- Dry box of a swimming robot, 2 m deep: 0.2 bar from outside, at times 0.1 bar from inside. Ten a year.
- Datum: centre of its underside; x forward, z up.
- Stands on a flat deck; four M3 screws from below at (±48, ±26).
- Circuit board 148 x 68 mm, underside at z = 8, M3 screws at (±69, ±26) and (±37.5, 0). Parts on it reach z = 33.
- Flat lid above, sealed by a 2.5 mm O-ring of 168 mm bore. Its M3 screws: (0, ±54), (±47, ±54), (±96, ±47), (±103, 0).
- Fittings M12 x 1.5 on both sides at x = -54, 0 and 54, and one M16 x 1.5 in the middle of the stern. Their threads are 7 mm long and their locknuts 5 mm high.
- Camera window in the floor at (80, 0), with a 13.9 mm spigot.

Every joint is a possible leak, so the box is milled from one ABS block and has no seam. At ten a year that beats a mould.

The room is 182 x 84 mm with 12 mm corners, which a stout cutter can reach. Floor and walls are 3 mm: at 0.2 bar the floor sees about 0.5 x 0.0196 x 84² / 3² = 8 MPa.

No screw goes through. Ten bosses rise to z = 8, and each takes a threaded insert in a blind hole, from above for the board and from below for the deck. At least 1.8 mm stays closed.

The wall is too thick for the fittings: 7 mm of thread less a 5 mm locknut leaves 2. Spot faces 1 mm deep give that and a flat seat for the sealing ring.

A flange 6 mm thick carries the groove, 3.2 wide and 1.9 deep, which squeezes the cord 24%. The lid's screws stand outside it, so they need no seal.

CAD program (build123d, mm):

```python
"""Hull."""

from math import cos, radians, tan
from build123d import *

TOP = (Align.CENTER, Align.CENTER, Align.MAX)
SIDES = (-1, 1)  # starboard, port
INSERT_D = 4
INSERT_HOLE = 5
CORNER_X, CORNER_Y = 79, 30
ROOM_R, WALL, SEAL_R, BOLT_R, FLANGE_R = 12, 3, 16, 24, 31
HULL_R = ROOM_R + WALL
HULL_H, FLANGE_T, FLOOR_T, BILGE_R = 35, 6, 3, 4
HULL_X, HULL_Y = CORNER_X + HULL_R, CORNER_Y + HULL_R
GROOVE_W = 3.2
GROOVE_DEPTH = 1.9
BOLT_PITCH = 47
BOLT_CORNER = BOLT_R * cos(radians(45))
LID_BOLTS = (
    [(x, s * (CORNER_Y + BOLT_R)) for s in SIDES for x in (-BOLT_PITCH, 0, BOLT_PITCH)]
    + [(e * (CORNER_X + BOLT_CORNER), s * (CORNER_Y + BOLT_CORNER)) for e in SIDES for s in SIDES]
    + [(e * (CORNER_X + BOLT_R), 0) for e in SIDES]
)
BOSS_D, BOSS_TOP, BOSS_Y = 10, 8, 26
HULL_BOLT_X, BOARD_BOLT_X, CRADLE_BOLT_X = 48, 69, 37.5
HULL_BOLTS = [(e * HULL_BOLT_X, s * BOSS_Y) for e in SIDES for s in SIDES]
BOARD_BOLTS = [(e * BOARD_BOLT_X, s * BOSS_Y) for e in SIDES for s in SIDES]
CRADLE_BOLTS = [(e * CRADLE_BOLT_X, 0) for e in SIDES]
PORT_PITCH, PORT_Z, PORT_HOLE = 54, 18, 12.2  # for M12 x 1.5 glands
PORTS_X = (-PORT_PITCH, 0, PORT_PITCH)
STERN_PORT_Z, STERN_HOLE = 16, 16.2  # for an M16 x 1.5 gland
PORT_SEAT_D, STERN_SEAT_D, PORT_WALL = 18, 22.5, 2  # spot faces leave the wall that a gland's thread can clamp
SEAT_DEPTH = WALL - PORT_WALL
WINDOW_X = 80
WINDOW_HOLE = 14


def hull_outline(radius):
    with BuildSketch() as outline:
        RectangleRounded(2 * (CORNER_X + radius), 2 * (CORNER_Y + radius), radius)
    return outline.sketch


def blind_hole(diameter, depth):
    """A drilled hole with its 118 degree point, from z = 0 down."""
    r = diameter / 2
    with BuildPart() as hole:
        with BuildSketch(Plane.XZ):
            Polygon((0, 0), (0, -depth - r / tan(radians(59))), (r, -depth), (r, 0), align=None)
        revolve(axis=Axis.Z)
    return hole.part


with BuildPart() as hull:
    extrude(hull_outline(HULL_R), HULL_H)
    fillet(hull.edges().group_by(Axis.Z)[0], BILGE_R)
    extrude(Plane.XY.offset(HULL_H) * hull_outline(FLANGE_R), -FLANGE_T)
    extrude(Plane.XY.offset(FLOOR_T) * hull_outline(ROOM_R), HULL_H, mode=Mode.SUBTRACT)
    with BuildSketch(Plane.XY.offset(HULL_H)):  # seal groove
        add(hull_outline(SEAL_R + GROOVE_W / 2))
        add(hull_outline(SEAL_R - GROOVE_W / 2), mode=Mode.SUBTRACT)
    extrude(amount=-GROOVE_DEPTH, mode=Mode.SUBTRACT)
    with BuildSketch(Plane.XY.offset(FLOOR_T)):  # bosses: no screw goes through the floor
        with Locations(*HULL_BOLTS, *BOARD_BOLTS, *CRADLE_BOLTS):
            Circle(BOSS_D / 2)
    extrude(amount=BOSS_TOP - FLOOR_T)
    with Locations(*[(x, y, HULL_H) for x, y in LID_BOLTS]):
        Cylinder(INSERT_D / 2, FLANGE_T, align=TOP, mode=Mode.SUBTRACT)
    with Locations(*[(x, y, BOSS_TOP) for x, y in BOARD_BOLTS + CRADLE_BOLTS], *[Location((x, y, 0), (180, 0, 0)) for x, y in HULL_BOLTS]):
        add(blind_hole(INSERT_D, INSERT_HOLE), mode=Mode.SUBTRACT)
    with Locations(*[Plane((x, s * HULL_Y, PORT_Z), z_dir=(0, s, 0)) for x in PORTS_X for s in SIDES]):
        CounterBoreHole(PORT_HOLE / 2, PORT_SEAT_D / 2, SEAT_DEPTH, 2 * WALL)
    with Locations(Plane((-HULL_X, 0, STERN_PORT_Z), z_dir=(-1, 0, 0))):
        CounterBoreHole(STERN_HOLE / 2, STERN_SEAT_D / 2, SEAT_DEPTH, 2 * WALL)
    with Locations((WINDOW_X, 0, FLOOR_T)):
        Hole(WINDOW_HOLE / 2, FLOOR_T)

result = hull.part
```
